Main structure of a robot's second link. Datum: elbow axis, x toward the tool, z = 0 at the rim; mm.
- Elbow gear, from below: 90 across, face z −42.5, twelve M3 on 84 from 15°.
- Elbow motor flange, from above: pilot 60, flange 76, face z −32.5, four M4 on 68.
- Spline nut at x 235, from below: pilot 56, flange 72, face z −48, four M4 on 64.
- Rim, M4: (37, 63, 150.4, 176.4, 105, 127, 84; ±42), (22, ±36.5), (202, ±38), (271.5, 0). Dowels 4 at (235, ±36).
- Cover, M4: (−94, 0), (43, ±58.5), (190, ±54); outline ends in radii 44.5 at x −46 and 45 at x 235, 110 wide between.
- A shaft end at x 102 hangs to z −42.2.
- Lower link's top: z −64.5. Its stop bolt, head 13 across, top z −56.5, radius 60 toward the shoulder, must stop the elbow near 150°.
- 55 N m at the elbow; 150 N at the tool.
- 1,200 yearly.

The frame must hold two drive axes 235 mm apart and many screw points at one height. An A356 tray, gravity die cast with its rim up, gives walls, bosses and floors in one piece, and one milling pass levels all the rim pads.

Walls are 5 mm and the general floor is 5.5 mm, which clears the hanging shaft by 1.3 mm. The floor thickens to 9.5 mm in the tail, and more where the drives sit: 10 mm of metal remains between gear and motor flange, and 10 mm over the spline nut's flange for its threads. The pads grow out of the side walls, which stiffens both.

A skirt, 97 mm outside, drops to z −62 round the gear and hides it. It carries a stop lug that spans ±23.5°. With about 6° for the bolt's head, the elbow stops near 150°.

The spline nut's pilot and the two dowel holes are bored in one set-up from the rim, so that whatever the dowels locate shares the nut's axis.

The part in CadQuery (millimetres):

```python
"""Arm frame. Heights are from the robot's table: the rim, z = 0 in the brief, is at z = 420 here."""

import math
import cadquery as cq

LINK_2 = 235
LEAD_IN = 0.5
COARSE = {3: 0.5, 4: 0.7, 5: 0.8, 6: 1.0, 8: 1.25}


class Holes:
    """Holes of one size that enter a face. kind: tap (through), blind ream or blind tap."""

    def __init__(self, face, spots, d, depth, kind):
        self.face, self.spots, self.d, self.depth, self.kind = face, spots, d, depth, kind

    @property
    def drilled(self):
        return self.depth + {"blind tap": 3 * COARSE.get(self.d, 0), "blind ream": 1}.get(self.kind, 0)

    @property
    def core(self):
        """The size of the drill."""
        return round(self.d - COARSE[self.d], 2) if "tap" in self.kind else round(self.d - 0.2, 1)


def top(z):
    return cq.Plane((0, 0, z), (1, 0, 0), (0, 0, 1))


def under(z):
    return cq.Plane((0, 0, z), (1, 0, 0), (0, 0, -1))


def polar(d, angles, x=0):
    return [(x + d / 2 * math.cos(math.radians(a)), d / 2 * math.sin(math.radians(a))) for a in angles]


def circle_of(d, count, start=45, x=0):
    return polar(d, [start + 360 * k / count for k in range(count)], x)


def pairs(*spots):
    return [(x, way * y) for x, y in spots for way in (1, -1)]


def lean(height, degrees):
    return height * math.tan(math.radians(degrees))


GEAR_20_D, GEAR_20_PCD = 90, 84
GEAR_SCREWS = 12
DRAFT = 1
GEAR_2_Z = 377.5  # the heads of the gear's screws pass 1 mm over the lower link's top
TAIL_X, TAIL_R, NOSE_R, NOSE_ANGLE = -46, 43.5, 44, 82
WAIST = [(-31, 43.5), (-20, 45.2), (-5, 49), (15, 52), (45, 53.8), (85, 54), (157, 52), (200, 48.5)]
FRAME_Z = 371
SEAM_Z = 420
LIP = 1
FRAME_WALL, FLOOR_Z, ELBOW_FLOOR_Z, NOSE_FLOOR_Z = 5, 376.5, 388.5, 382
EAR_R = 5
EAR_FLARE = 35
EARS = [(-94, 0), *pairs((43, 58.5), (190, 54))]
TAIL_Z, TAIL_STEP_R = 379, 50
ELBOW_SKIRT_D, ELBOW_SKIRT_BORE, ELBOW_SKIRT_Z, LUG_2_R, LUG_2_ANGLE = 97, 92, 358, 68, 23.5  # the skirt hides the gear and carries the stop lug
LIFT_MOTOR_X = 163.4
ROLL_MOTOR_X = 50
PAD_Y = 42
PAD_D = 11
SMALL_PAD_D = 9
SLOT_X = 13
MOTOR_PADS = [spot for x in (LIFT_MOTOR_X, ROLL_MOTOR_X) for spot in pairs((x - SLOT_X, PAD_Y), (x + SLOT_X, PAD_Y))]
COUNTER_PADS, PILLAR_PADS = pairs((105, PAD_Y), (127, PAD_Y)), pairs((22, 36.5), (84, PAD_Y))  # the rear pillars stand in, so that the cover's tail passes them as it tilts off
NUT_PADS, DOWEL_PADS = [*pairs((202, 38)), (LINK_2 + 36.5, 0)], pairs((LINK_2, 36))
PADS = MOTOR_PADS + COUNTER_PADS + PILLAR_PADS + NUT_PADS
PAD_TAPS = Holes(top(SEAM_Z), PADS + EARS, 4, 10, "blind tap")
DOWEL = (4, 16)  # two set the screw nut on the spline nut's axis
FRAME_DOWELS = Holes(top(SEAM_Z), DOWEL_PADS, DOWEL[0], DOWEL[1] / 2 + 1, "blind ream")
FLANGE_2_Z = GEAR_2_Z + 10
FLANGE_2_D = 76
FLANGE_2_PILOT = 60
FLANGE_2_TAPS = Holes(top(FLANGE_2_Z), circle_of(68, 4), 4, 6.1, "blind tap")
GEAR_2_TAPS = Holes(under(GEAR_2_Z), circle_of(GEAR_20_PCD, GEAR_SCREWS, 15), 3, 8, "blind tap")
SPLINE_Z = 372
SPLINE_FLANGE = 72
SPLINE_PILOT = 56
SPLINE_TAPS = Holes(under(SPLINE_Z), circle_of(64, 4, 45, LINK_2), 4, NOSE_FLOOR_Z - SPLINE_Z, "tap")


def turned(outside, spot=(0, 0)):
    """A turned piece from (diameter, z) along its outside."""
    section = [(0, outside[0][1]), *[(d / 2, z) for d, z in outside], (0, outside[-1][1])]
    return cq.Workplane("XZ", origin=(*spot, 0)).polyline(section).close().revolve(360, (0, 0, 0), (0, 1, 0))


def bore(d, z0, z1, x=0):
    return cq.Workplane("XY", origin=(x, 0, z0)).circle(d / 2).extrude(z1 - z0)


def seat(d, mouth, floor, x=0):
    """A bored seat with a lead-in at its mouth."""
    way = math.copysign(LEAD_IN, floor - mouth)
    return turned([(d + 2 * LEAD_IN, mouth), (d, mouth + way), (d, floor)], (x, 0))


def drill(body, *sets):
    for holes in sets:
        face = cq.Workplane(holes.face)
        body = body.copyWorkplane(face).pushPoints(holes.spots).circle(holes.d / 2).cutBlind(-holes.depth)
        if "blind" in holes.kind:
            body = body.copyWorkplane(face).pushPoints(holes.spots).circle(holes.core / 2).cutBlind(-holes.drilled)
    return body


def drafted(shape, levels):
    """A body through (z, inset) of one outline."""
    return cq.Workplane(obj=cq.Solid.makeLoft([shape(z, inset) for z, inset in levels], True))


def post(spot, d, levels):
    """A round boss or well through (z, inset)."""
    return turned([(d - 2 * inset, z) for z, inset in levels], spot)


def eased(z, inset, r, way):
    """Levels that round an edge at z with radius r; way: 1 on top, -1 underneath."""
    return [(z - way * r * (1 - math.sin(a)), inset + r * (1 - math.cos(a))) for a in (0, math.pi / 6, math.pi / 3, math.pi / 2)][::way]


def arm_plan(z, inset):
    """The outline that frame and cover share: round tail, sides that swell past the elbow, round nose."""
    tail, nose = TAIL_R - inset, NOSE_R - inset
    (x, y), = polar(2 * nose, [NOSE_ANGLE], LINK_2)
    slope = (x - LINK_2) / y
    left = [*[(u, v - inset) for u, v in WAIST], (x, y)]
    right = [(u, -v) for u, v in left]
    return (
        cq.Workplane("XY", origin=(0, 0, z))
        .moveTo(TAIL_X, tail)
        .threePointArc((TAIL_X - tail, 0), (TAIL_X, -tail))
        .spline(right, tangents=[(1, 0), (1, slope)], includeCurrent=True)
        .threePointArc((LINK_2 + nose, 0), (x, y))
        .moveTo(TAIL_X, tail)
        .spline(left, tangents=[(1, 0), (1, -slope)], includeCurrent=True)
        .wire()
        .val()
    )


def lug(spot, root, r, levels):
    """A round-ended lug from a wall at root to spot, through (z, inset)."""
    way = cq.Vector(*spot) - cq.Vector(*root)

    def plan(z, inset):
        plane = cq.Plane(((spot[0] + root[0]) / 2, (spot[1] + root[1]) / 2, z), way, (0, 0, 1))
        d = 2 * (r - inset)
        return cq.Workplane(plane).slot2D(way.Length + d, d).val()
    return drafted(plan, levels)


def inward(spot, length):
    """From spot, that far toward the arm's middle line."""
    way = cq.Vector(min(max(spot[0], TAIL_X), LINK_2) - spot[0], -spot[1]).normalized() * length
    return spot[0] + way.x, spot[1] + way.y


def ear(spot, levels):
    """A boss for a cover screw, whose flanks spread into the wall, through (z, inset)."""
    way, length = cq.Vector(*spot) - cq.Vector(*inward(spot, 1)), 11

    def plan(z, inset):
        r = EAR_R - inset
        (x, y), = polar(2 * r, [90 - EAR_FLARE])
        root = y + lean(length + x, EAR_FLARE)
        return (
            cq.Workplane(cq.Plane((*spot, z), way, (0, 0, 1)))
            .moveTo(x, -y)
            .threePointArc((r, 0), (x, y))
            .lineTo(-length, root)
            .lineTo(-length, -root)
            .close()
            .val()
        )
    return drafted(plan, levels)


def sector(z, inset):
    """The stop lug's outline."""
    corners = [
        *polar(2 * (LUG_2_R - inset), (inset - LUG_2_ANGLE, -9, 9, LUG_2_ANGLE - inset)),
        *polar(GEAR_20_PCD, (LUG_2_ANGLE - inset, inset - LUG_2_ANGLE)),
    ]
    outline = cq.Wire.makePolygon([cq.Vector(x, y, z) for x, y in corners], close=True)
    return outline.fillet2D(2, outline.Vertices())


def frame_outside():
    """The frame's skin, with the bosses for the cover's screws, the elbow's skirt and the stop lug."""
    taper = lambda z: lean(SEAM_Z - z, DRAFT) - LIP
    step = (
        cq.Workplane("XY", origin=(-70, 0, TAIL_Z)).rect(100, 120).extrude(-10)
        .cut(post((0, 0), 2 * TAIL_STEP_R, [(TAIL_Z - 10, 0.5), (TAIL_Z, 0)]))
    )
    skin = drafted(arm_plan, [*eased(FRAME_Z, taper(FRAME_Z + 3), 3, -1), (SEAM_Z, taper(SEAM_Z))]).cut(step)
    for at in EARS:
        skin = skin.union(ear(at, [(SEAM_Z - 19, 3.5), (SEAM_Z - 15, 0.6), (SEAM_Z, 0)]))
    return (
        skin
        .union(post((0, 0), ELBOW_SKIRT_D, [(ELBOW_SKIRT_Z, lean(FRAME_Z + 3 - ELBOW_SKIRT_Z, 2)), (FRAME_Z + 3, 0)]))
        .union(drafted(sector, [(ELBOW_SKIRT_Z, 0.2), (FRAME_Z + 1, -0.3)]))
    )


def frame_room():
    """The tray's hollow, less its pads and the thick floors at elbow and nose."""
    taper = lambda z: FRAME_WALL - LIP + lean(SEAM_Z - z, DRAFT)
    elbow_floor = (
        cq.Workplane("XZ")
        .polyline([(-100, FRAME_Z), (56, FRAME_Z), (49, ELBOW_FLOOR_Z), (-100, ELBOW_FLOOR_Z)])
        .close()
        .extrude(60, both=True)
    )
    room = (
        drafted(arm_plan, [*eased(FLOOR_Z, taper(FLOOR_Z + 3), 3, -1), (SEAM_Z, taper(SEAM_Z))])
        .cut(elbow_floor)
        .cut(post((LINK_2, 0), 2 * NOSE_R + 2, [(FRAME_Z, -2), (NOSE_FLOOR_Z, 0)]))
    )
    levels = [(FRAME_Z, -lean(SEAM_Z - FRAME_Z, DRAFT)), (SEAM_Z + 3, lean(3, DRAFT))]
    for at in PADS + DOWEL_PADS:
        d = SMALL_PAD_D if at in PILLAR_PADS[:2] or at[0] >= LINK_2 else PAD_D
        room = room.cut(lug(at, inward(at, -14), d / 2, levels))
    return room


frame = (
    frame_outside()
    .cut(frame_room())
    .cut(bore(ELBOW_SKIRT_BORE, ELBOW_SKIRT_Z, FRAME_Z))
    .cut(seat(GEAR_20_D, FRAME_Z, GEAR_2_Z))
    .cut(bore(FLANGE_2_D + 1, FLANGE_2_Z, SEAM_Z))
    .cut(seat(FLANGE_2_PILOT, FLANGE_2_Z, GEAR_2_Z))
    .cut(bore(SPLINE_FLANGE + 1, FRAME_Z, SPLINE_Z, LINK_2))
    .cut(seat(SPLINE_PILOT, SPLINE_Z, NOSE_FLOOR_Z, LINK_2))
)

result = drill(frame, PAD_TAPS, FRAME_DOWELS, FLANGE_2_TAPS, GEAR_2_TAPS, SPLINE_TAPS)
```
